- Keeps dust off a telescope's front lens. In use it hangs by a chain from the front end.
- Datum: the front face of the brass sleeve that it closes, whose rim is 49 mm across.
- Sleeve mouth: 44.6 mm across and 3.5 deep. Behind a 1 mm lip lies a ring of soft felt, 2.5 wide, with a free bore of 44.0.
- An eye post for the chain is soldered into the middle of the outer face. Its spigot is 2.95 across and 1.5 long.
- The telescope is heavy at the eye end. Hanging 140 mm ahead of the tilt pivot, the cap should give back at least 0.1 N m.
- Pulled off by hand, indoors, always in view.
- One per telescope, 600 a year.

The balance decides this piece: 0.1 N m at 140 mm needs about 73 g. A thin pressed cap would weigh far less, so I leave it solid and turn it from free-cutting brass. It comes to 85 g, or 0.12 N m.

The plug is 44.3 mm across. It enters the 44.6 mm lip with 0.15 mm all round, so it is centred before it meets the felt, which it then squeezes by 0.15 mm. A 0.5 mm chamfer leads it in. It is 3.5 mm long, the depth of the mouth, so it reaches to the back of the felt.

The flange is 48.5 mm across, just inside the sleeve's rim, and 2.5 mm thick. A 3 mm hole, 2 mm deep, takes the eye post's spigot with room for solder.

The part in OpenSCAD (millimetres):

```openscad
// Lens cap. Left solid, it offsets the weight of the eye end.
//
// z = 0 is the outer face and the plug points to -z; the sleeve's front face, the datum, is at z = -2.5.

$fn = 96;

CAP_D = 48.5;
CAP_T = 2.5;
PLUG_D = 44.3;
CAP_PLUG = 3.5;
EYE_POST_SPIGOT = 3;
EYE_POST_SUNK = 1.5;

CAP_CHAMFER = 0.6;
PLUG_CHAMFER = 0.5;
eps = 0.01;

module cap() {
    difference() {
        rotate_extrude()
            polygon([
                [0, 0],
                [CAP_D / 2 - CAP_CHAMFER, 0],
                [CAP_D / 2, -CAP_CHAMFER],
                [CAP_D / 2, -CAP_T + CAP_CHAMFER],
                [CAP_D / 2 - CAP_CHAMFER, -CAP_T],
                [PLUG_D / 2, -CAP_T],
                [PLUG_D / 2, -CAP_T - CAP_PLUG + PLUG_CHAMFER],
                [PLUG_D / 2 - PLUG_CHAMFER, -CAP_T - CAP_PLUG],
                [0, -CAP_T - CAP_PLUG]
            ]);

        translate([0, 0, -(EYE_POST_SUNK + 0.5)])
            cylinder(d = EYE_POST_SPIGOT, h = EYE_POST_SUNK + 0.5 + eps);
    }
}

cap();
```
